A tablet screen stands in front of a robot's chest on a single upright. 150 a year.

Heights are from the tray plate on which the upright stands.
- Lower end: a foot plate is welded in, held by two M6 screws 40 mm apart across the machine.
- Screen bracket: on the front face, 30 mm wide, with M5 rivet nuts (7 mm holes) at 264 and 286 mm.
- Rear face: three snap-in plugs for 8 mm holes, at 290, 321 and 352 mm.
- Around it: at 55 to 60 mm it passes through an acrylic shelf, in an opening of 71 x 31 mm with 4 mm corners. At 221 mm the robot's chest comes to 32 mm behind the face on which the screen bracket sits.
- Upper end: a push-in plastic cap, whose top must stay below the screen's upper edge at about 420 mm.
- The screen weighs 3 kg, 80 mm ahead of the upright; taps of 10 N at 280 mm.
- The machine is top-heavy, so every gram up here counts. Painted white.

At the foot the weight makes about 2.4 N m and a tap 2.8 N m the other way, which is little for any tube. So the section follows what is fixed to it. 70 mm of width leaves room for two screws 40 mm apart, and 30 mm of depth for the rivet nuts behind the front wall, with 2 mm left to the chest.

I take standard 70 x 30 x 2 aluminium tube. With its edges rounded as below, its modulus in the weak direction is about 3,950 mm³, so the stress stays below 1 MPa. It weighs 0.4 kg; the same tube in steel would add 0.8 kg at chest height. 6063 also welds well to its foot.

Sawn to 403 mm, it ends behind the screen with its cap on. The two front holes and three rear holes go through one wall only.

The model's 4 mm corners are not those of stock tube, which comes nearly sharp and would foul the corners of the shelf's opening by almost 1 mm. Before it is made, the tube's four long edges must be rounded to 3 mm; they then clear the opening's corners by 0.3 mm.

The model, in build123d:

```python
"""Post. It stands on z = 0, the tray plate, with x to the front.

The heights named below are from the floor; less TRAY_Z they are those of the brief.
"""

from build123d import *

TRAY_Z = 884
POST = (30, 70)
POST_WALL = 2
POST_TOP = 1289
POST_PLUGS, POST_PLUG_HOLE = (1174, 1205, 1236), 8  # in the post's back
BRACKET_Z = 1159
BRACKET_PITCH = 22


def bore(plane, d, depth, above=0):
    """A round cutter that goes down into a plane."""
    return Solid.make_cylinder(d / 2, depth + above, plane.offset(-depth))


def both(value):
    return -value, value


RIVET_NUT_HOLE = {4: 6, 5: 7, 6: 9}


def box_tube(width, height, wall, corner, length):
    with BuildPart() as tube:
        with BuildSketch():
            RectangleRounded(width, height, corner)
            RectangleRounded(width - 2 * wall, height - 2 * wall, corner - wall, mode=Mode.SUBTRACT)
        extrude(amount=length)
    return tube.part


POST_R = 4
POST_CAP_T = 2
CLEVIS_SCREWS = [BRACKET_Z + dz for dz in both(BRACKET_PITCH / 2)]

with BuildPart() as post:
    add(box_tube(*POST, POST_WALL, POST_R, POST_TOP - POST_CAP_T - TRAY_Z))
    add([bore(Plane((POST[0] / 2, 0, z - TRAY_Z), z_dir=(1, 0, 0)), RIVET_NUT_HOLE[5], 4, 1) for z in CLEVIS_SCREWS], mode=Mode.SUBTRACT)
    add([bore(Plane((-POST[0] / 2, 0, z - TRAY_Z), z_dir=(-1, 0, 0)), POST_PLUG_HOLE, 4, 1) for z in POST_PLUGS], mode=Mode.SUBTRACT)

result = post.part
```
